- Inlet fitting of a paint regulator, 18 bar. It clamps the valve seat, cages the ball and joins the hose.
- Datum: its end face on the seat, z toward the hose.
- Seat: 13 mm outside, 5.5 mm bore, clamped at 31 to 36 Nm. All the clamping force must reach it.
- Ball: 8 mm, centre at z 2.6, lifts 1.3 mm; keep it within 1 mm of centre, with 20 mm² free round it.
- Spring: 7 mm outside, from z 5.4 to 16.4.
- Body: 16.7 mm bore from z 0.7 to 3.3, then 3/4-20 UNEF thread from z 5.1 to the boss's end at z 14.
- PTFE O-ring, 14 × 1.5 mm, seals in that bore.
- Hose end: 60° nose for 3/8 NPSM. A loose nut with a 3 mm lip, bore 15.4 mm, is slipped on and crimped to 13.3 mm.
- Tug: 250 N sideways at z 29.5.
- 2,000 a year.

One turned piece in 303 stainless does all three jobs. It starts as 22.2 mm hexagon bar, so the spanner flats need no milling.

- The hexagon starts at z 17.5, 3.5 mm clear of the boss, so the torque ends in the seat.
- PTFE hardly stretches, so the O-ring slides onto a plain 14.1 mm toe against a 16.5 mm shoulder. The 16.7 mm bore squeezes its cord to 1.3 mm.
- A 9.5 mm cage lets the ball wander 0.75 mm and leaves 20.6 mm² round it. Above, a 7.4 mm bore guides the spring, with a 20° lead-in, up to a shoulder at a 5.5 mm waist.
- The nut passes over a 15.2 mm collar into a 12.8 mm neck, 3.4 mm wide, which gives its lip 0.2 mm each side. A 16.2 mm rest below supports it during crimping.

The tug bends the neck with only 250 × 5.4 / 166 = 8 MPa.

The part in FreeCAD (millimetres):

```python
"""Union."""

import FreeCAD as App
import Part
from FreeCAD import Vector
from math import cos, radians, sin, sqrt, tan

TAN30 = tan(radians(30))
UNION_THREAD_D = 19.05  # 3/4-20 UNEF; the boss has room for 5.5 turns
CARBIDE_POINT = 140
HOUSING_H = 23.5
RUBBER_SQUEEZE = 0.15
DIAPHRAGM_SHEET = 2.4  # 3/32 in
RIM_GASKET_T = 3
FACING_T = 0.25  # PTFE between the paint and the rubber
LEDGE_Z = 13
LEAD_IN = 20  # degrees, for the spring
SEAT_BORE = 5.5
SEAT_T = 3
SEAT_LAND = 0.3
SEAT_GASKET_T = 1
BALL_D = 8
SPRING_D = 7
WIRE_D = 0.6
SPRING_L = 11
UNION_AF, UNION_CORNER_D, UNION_HEX_Z0, UNION_HEX_Z1 = 22.2, 24.4, 17.5, 22.7
UNION_RELIEF_D, UNION_RELIEF_W = 17.2, 2.5
SPIGOT_D, SPIGOT_L = 16.5, 6.5
TOE_D, TOE_L, TOE_LEAD = 14.1, 2, 0.5  # the PTFE ring slides on, with no lip to stretch over; the toe bears on the seat alone
REST_D, NECK_D, COLLAR_D, COLLAR_Z0, COLLAR_Z1 = 16.2, 12.8, 15.2, 27.5, 30  # the nut stands on the rest to be crimped
NOSE_D, NOSE_TIP_D, UNION_L = 14.4, 10.6, 34.5  # 60 degree nose of a 3/8 NPSM swivel
CAGE_D, CAGE_L, GUIDE_D, WAIST_D, FEED_D, FEED_L = 9.5, 9.5, 7.4, 5.5, 8.5, 15
LIP_T = 3
SWIVEL_PLAY = 0.2
NECK_W = LIP_T + 2 * SWIVEL_PLAY
DIAPHRAGM_Z = HOUSING_H + RIM_GASKET_T
FACING_Z = DIAPHRAGM_Z + DIAPHRAGM_SHEET * (1 - RUBBER_SQUEEZE)
BOWL_Z = FACING_Z + FACING_T
SEAT_Z = BOWL_Z + LEDGE_Z + SEAT_GASKET_T
UNION_Z = SEAT_Z + SEAT_T
BALL_Z = UNION_Z - SEAT_BORE / 2 - SEAT_LAND + BALL_D / sqrt(2)
SPRING_Z = BALL_Z + sqrt((BALL_D / 2) ** 2 - (SPRING_D / 2 - WIRE_D) ** 2)
GUIDE_L = SPRING_Z + SPRING_L - UNION_Z


def drill_point(d, angle=CARBIDE_POINT):
    return d / 2 / tan(radians(angle / 2))


def lead_in(d0, d1):
    return (d0 - d1) / 2 / tan(radians(LEAD_IN))


UNION_FOOT = [(TOE_D - TOE_LEAD, 0), (TOE_D, TOE_LEAD), (TOE_D, TOE_L), (SPIGOT_D, TOE_L), (SPIGOT_D, SPIGOT_L),
              (UNION_THREAD_D, SPIGOT_L + (UNION_THREAD_D - SPIGOT_D) / 2 * TAN30), (UNION_THREAD_D, UNION_HEX_Z0 - UNION_RELIEF_W),
              (UNION_RELIEF_D, UNION_HEX_Z0 - UNION_RELIEF_W), (UNION_RELIEF_D, UNION_HEX_Z0), (UNION_CORNER_D, UNION_HEX_Z0)]
UNION_NOSE = [(UNION_CORNER_D, UNION_HEX_Z1), (REST_D, UNION_HEX_Z1), (REST_D, COLLAR_Z0 - NECK_W), (NECK_D, COLLAR_Z0 - NECK_W),
              (NECK_D, COLLAR_Z0), (COLLAR_D, COLLAR_Z0), (COLLAR_D, COLLAR_Z1), (NOSE_D, COLLAR_Z1),
              (NOSE_D, UNION_L - (NOSE_D - NOSE_TIP_D) / 2 / TAN30), (NOSE_TIP_D, UNION_L)]
UNION_CAGE = [(CAGE_D, 0), (CAGE_D, CAGE_L), (GUIDE_D, CAGE_L + lead_in(CAGE_D, GUIDE_D))]
UNION_BORE = [(FEED_D, UNION_L), (FEED_D, UNION_L - FEED_L), (WAIST_D, UNION_L - FEED_L - drill_point(FEED_D - WAIST_D)), (WAIST_D, GUIDE_L),
              (GUIDE_D, GUIDE_L), *UNION_CAGE[::-1]]
points = [Vector(0, d / 2, z) for d, z in [*UNION_FOOT, *UNION_NOSE, *UNION_BORE]]

hex_r = UNION_AF / 2 / cos(radians(30))
corners = [Vector(hex_r * cos(radians(a)), hex_r * sin(radians(a)), 0) for a in range(0, 360, 60)]
bar = Part.Face(Part.makePolygon(corners + corners[:1])).extrude(Vector(0, 0, UNION_L))
turned = Part.Face(Part.makePolygon(points + points[:1])).revolve(Vector(0, 0, 0), Vector(0, 0, 1), 360)

result = turned.common(bar)
Part.show(result)
```
